Job: hold a sealed high-voltage insert in a flange port, and carry a cable receptacle behind it. Distances run toward the air side from the adapter's vacuum end.

- Port: 18.5 bore in thick stainless steel, from 0 to 16.3. The joint with it is welded at 0.
- Insert: a 13.45 tube runs through and ends at 24.8, with a 0.43 wall there. It grows 5.5 ppm/K. The joint at its end must be tight; vacuum lies outside the tube.
- Receptacle: 18 outside, 16 bore, starting at 18.3.
- Neighbouring ports are 24.7 away.
- Loads: 77 N inward; 150 N outward; 150 N sideways at 62.3.
- Bakes at 450 °C; no trapped gas.
- 800 a year.

Two joints shape this piece: a weld to a heavy flange, and one to a tube that hardly grows. It is turned from 304L bar, which welds well to the port.

At the vacuum end a 17.5 cup leaves a lip 0.48 thick, thin enough to melt beside the heavy flange. If the port gave no support, the side load would put 150 × 62.3 / 117 = 80 MPa in it. A 21 collar, 2 thick, takes the inward load on the flange's back, and a 15.95 spigot centres the receptacle.

In a bake, steel and tube differ by about 0.5%. The air end is therefore a neck with a 0.4 wall, 5 long, which gives along with the tube. Its bore closes to 13.5 only over the last 0.5, which the weld melts right through. Ahead of that a short cone opens to a 14.5 throat, which leaves 0.5 round the tube, open to the vacuum, so no gas is trapped.

CAD program (CadQuery, mm):

```python
"""Weld adapter. Origin: the end of the weld lip. +Z points into the vacuum, so the brief's distances run along -Z."""

import cadquery as cq

FLANGE_T = 17.5
FLOOR_DEPTH = 1.2
PORT_D = 18.5
JOINT_PLAY = 0.05  # on the diameter, in brazed and welded seats
CUP_D = 17.5  # leaves a thin weld lip in the port
CUP_DEPTH = 10
THROAT_D = 14.5  # clear of the sleeve, so that the gap pumps out
COLLAR_D = 21  # bears the air's pressure and the plug's push
COLLAR_L = 2
SPIGOT_L = 1.5  # centres the shell
NECK_WALL = 0.4
NECK_L = 5
NECK_BORE = 13.5  # fits the sleeve
WELD_LAND = 0.5  # the weld melts all of it and leaves no crevice
BARREL_BORE = 16  # clears the neck and its weld
SHELL_CHAMFER = 0.3
LIP_D = PORT_D - JOINT_PLAY
LIP_L = FLANGE_T - FLOOR_DEPTH
SPIGOT_D = BARREL_BORE - JOINT_PLAY
NECK_D = THROAT_D + 2 * NECK_WALL
NECK_STEP = (THROAT_D - NECK_BORE) / 2
ADAPTER_L = LIP_L + COLLAR_L + SPIGOT_L + NECK_L

adapter = (
    cq.Workplane("XY")
    .circle(LIP_D / 2)
    .extrude(-LIP_L)
    .faces("<Z")
    .workplane()
    .circle(COLLAR_D / 2)
    .extrude(COLLAR_L)
    .faces("<Z")
    .edges()
    .chamfer(SHELL_CHAMFER)
    .faces("<Z")
    .workplane()
    .circle(SPIGOT_D / 2)
    .extrude(SPIGOT_L)
    .faces("<Z")
    .workplane()
    .circle(NECK_D / 2)
    .extrude(NECK_L)
    .faces("<Z")
    .edges()
    .chamfer(NECK_STEP)
)

throat_depth = ADAPTER_L - WELD_LAND - NECK_STEP
adapter = (
    adapter.faces(">Z")
    .workplane()
    .cboreHole(THROAT_D, CUP_D, CUP_DEPTH, throat_depth)
)
# A cone leads the sleeve into the weld land
adapter = (
    adapter.faces(">Z")
    .workplane(offset=-throat_depth)
    .cskHole(NECK_BORE, THROAT_D, 90)
)

result = adapter
```
